- Rubbing strip round the waist of a vehicle's side bulge. It also closes the bulge's open top against dust.
- Datum: x from the vehicle's centreline, y from mid-length, z from its underside.
- Bulge cover below: top edge at z 683. Its outline runs from x 224, y ±244 to x 330, y ±238, with 16 mm corners.
- Support flange inside: top at z 730, x 223 to 259, y ±200, with M4 nuts at x 245, y −170, 0 and 170.
- Neighbouring bumpers begin at y ±265, on flanks that slant inward at 30° to the vehicle's length. A painted cap stands above z 733, inboard of x 224.
- Load: knocks in handling. Cleanroom air.
- 200 a year.

Band and lid in one piece leave no joint between them for dust, and injection moulding in ABS makes both together. Alone, they would cover the top but not close it: a 1 mm slit runs all round between cover and band, and another lies between lid and cap from y ±200, where the flange ends, to y ±235.

A strip of soft closed-cell foam 5 mm thick, stuck inside the band, closes the first slit. It reaches 2 mm below the band's mouth, so the cover's edge squeezes it by 1 mm. In the two corners where the bulge begins, the mouth lies 3.1 mm outside the cover, and a 3 mm strip would miss the edge. The bumper is lowered into place, so that the foam isn't dragged along that edge.

Once the cap is on, tape 20 mm wide closes the second slit at both ends, from the lid's top up on to the cap's side. It runs from y ±195 to ±245, because past y ±235 the lid passes under the cap with 0.3 mm to spare. Tape under the lid would lie 3 mm below the cap and leave a gap. Whoever takes the cap off renews the tape.

The band runs from z 684 to 733 and stands about 3.5 mm outside the cover, so it meets a knock first. Two rounded ribs with a shallow groove between them form its outside. The groove is an undercut, which the mould clears with a slide.

Inside, 0.7° of draft opens downward. The wall is 4.5 mm at the lid and 3.9 mm at the mouth. The 3 mm lid rests on the flange at z 730 and meets the band in a 1.5 mm radius, so the corner neither notches nor gathers much plastic. Three 5 mm holes take its screws.

The ends stop 0.6 mm short of the neighbouring bumpers' joint, which leaves room for tolerance.

CAD program (build123d, mm):

```python
"""Bulge bumper. The band round the bulge, with the lid that closes its top. Foam inside the band and tape at the lid's ends seal it."""

import functools
from math import cos, radians, sin, tan
from build123d import *

X, Y, Z = Vector(1, 0, 0), Vector(0, 1, 0), Vector(0, 0, 1)
ORIGIN = (0, 0, 0)
CUT = Mode.SUBTRACT
NOSE_X = 120
NOSE_Y = 425
BAY_Y = 245
FLANK = 30
NOSE_R = 45
BODY_X = NOSE_X + (NOSE_Y - BAY_Y) * tan(radians(FLANK))
BUMPER_H = 684
CAP_H = 733
TOP_H = 900
BULGE_X = 330
BULGE_R = 16
BUMPER_OUT, BUMPER_IN, BUMPER_JOINT, BUMPER_T, BUMPER_DRAFT = 3.5, 1, 265, 3, 0.7
PANEL_X = BODY_X - BUMPER_IN


def aim(at, way, x=None):
    """The place whose z axis runs from a point along a direction."""
    way = Vector(way)
    return Plane(Vector(at), x_dir=x or (Y if abs(way.X) > 0.99 else X - way * way.X), z_dir=way).location


def at_z(points, z, dx=0, dy=0):
    return [(x + dx, y + dy, z) for x, y in points]


def block(x0, x1, y0, y1, z0, z1, mode=Mode.ADD):
    with Locations(((x0 + x1) / 2, (y0 + y1) / 2, (z0 + z1) / 2)):
        Box(abs(x1 - x0), abs(y1 - y0), abs(z1 - z0), mode=mode)


def prism(plane, points, start, end, mode=Mode.ADD, draft=0):
    """An outline of (u, v) or (u, v, corner radius), extruded along the plane's normal."""
    with BuildSketch(plane.offset(start)) as outline:
        Polygon(*[p[:2] for p in points], align=None)
        for u, v, radius in (p for p in points if len(p) == 3):
            fillet(outline.vertices().sort_by_distance((u, v, 0))[0], radius)
    extrude(outline.sketch, end - start, dir=plane.z_dir, taper=draft, mode=mode)


def rod(diameter, points, way, length, mode=Mode.ADD):
    with Locations(*[aim(p, way) for p in points]):
        Cylinder(diameter / 2, length, align=(Align.CENTER, Align.CENTER, Align.MIN), mode=mode)


def drill(diameter, points, way, depth):
    rod(diameter, points, way, depth, CUT)


def beside(path, distance, closed=False):
    """The corners of a path moved to its left, each with the way it turns there (1 left, -1 right, 0 at an end)."""
    points, moved = [Vector(*p[:2]) for p in path], []
    for k, p in enumerate(points):
        a = (p - points[k - 1] if closed or k else points[1] - p).normalized()
        b = (points[(k + 1) % len(points)] - p).normalized() if closed or k < len(points) - 1 else a
        q = p + Z.cross(a + b) * (distance / (1 + a.dot(b)))
        moved.append((q.X, q.Y, (a.cross(b).Z > 1e-6) - (a.cross(b).Z < -1e-6)))
    return moved


def flank(side, end, along, height, inset=0):
    """A point on a slanted flank of the front (end -1) or rear (1), and the way into it."""
    inward = Vector(-side * cos(radians(FLANK)), -end * sin(radians(FLANK)), 0)
    return Vector(side * (NOSE_X + along * sin(radians(FLANK))), end * (NOSE_Y - along * cos(radians(FLANK))), height) + inward * inset, inward


def shrunk(outline, inset):
    """A counter-clockwise outline moved inward, its corner radii with it."""
    return [(u, v, p[2] - turn * inset) if len(p) == 3 else (u, v) for p, (u, v, turn) in zip(outline, beside(outline, inset, True))]


WAIST = [(NOSE_X, -NOSE_Y, NOSE_R), (BODY_X, -BAY_Y, 20), (BULGE_X, 7 - BAY_Y, BULGE_R), (BULGE_X, BAY_Y - 7, BULGE_R), (BODY_X, BAY_Y, 20), (NOSE_X, NOSE_Y, NOSE_R),
         (-NOSE_X, NOSE_Y, NOSE_R), (-BODY_X, BAY_Y, 10), (-BODY_X, -BAY_Y, 10), (-NOSE_X, -NOSE_Y, NOSE_R)]


@functools.cache
def bumper_body():
    """The two ribs all round the waist as a solid, from which the bumper's four segments are cut."""
    middle = (BUMPER_H + CAP_H) / 2
    with BuildPart() as rib:
        prism(Plane.XY, shrunk(WAIST, -BUMPER_OUT), BUMPER_H, middle + 0.5)
        fillet(rib.edges().filter_by(Plane.XY), 3)
    with BuildPart() as body:
        with Locations(ORIGIN, (0, 0, CAP_H - middle - 0.5)):
            add(rib.part)
    return body.part


def bumper_band(web):
    """The band, hollowed with draft above and below a web whose underside lies at that height."""
    add(bumper_body())
    prism(Plane.XY, shrunk(WAIST, BUMPER_IN), web, BUMPER_H - 1, CUT, -BUMPER_DRAFT)
    prism(Plane.XY, shrunk(WAIST, BUMPER_IN), web + BUMPER_T, CAP_H + 1, CUT, -BUMPER_DRAFT)


LID_SCREWS = [(PANEL_X + 22, y) for y in (-170, 0, 170)]
LID_X, LID_ROOT_R = BODY_X + 1, BUMPER_T / 2  # the lid's free edge, and the round where it meets the band

tip, _ = flank(1, 1, 0, 0, BUMPER_IN + BUMPER_T)
corner = tip.Y - (LID_X - tip.X) / tan(radians(FLANK))
with BuildPart() as bumper:
    bumper_band(CAP_H - BUMPER_T)
    fillet(bumper.faces().filter_by(Plane.XY).sort_by(Axis.Z)[-2].edges(), LID_ROOT_R)
    block(0, 400, 0.6 - BUMPER_JOINT, BUMPER_JOINT - 0.6, 0, TOP_H, Mode.INTERSECT)
    prism(Plane.XY, [(0, -tip.Y), (tip.X, -tip.Y), (LID_X, -corner), (LID_X, corner), (tip.X, tip.Y), (0, tip.Y)], CAP_H - BUMPER_T, CAP_H, CUT)
    drill(5, at_z(LID_SCREWS, CAP_H), -Z, BUMPER_T)

result = bumper.part
```
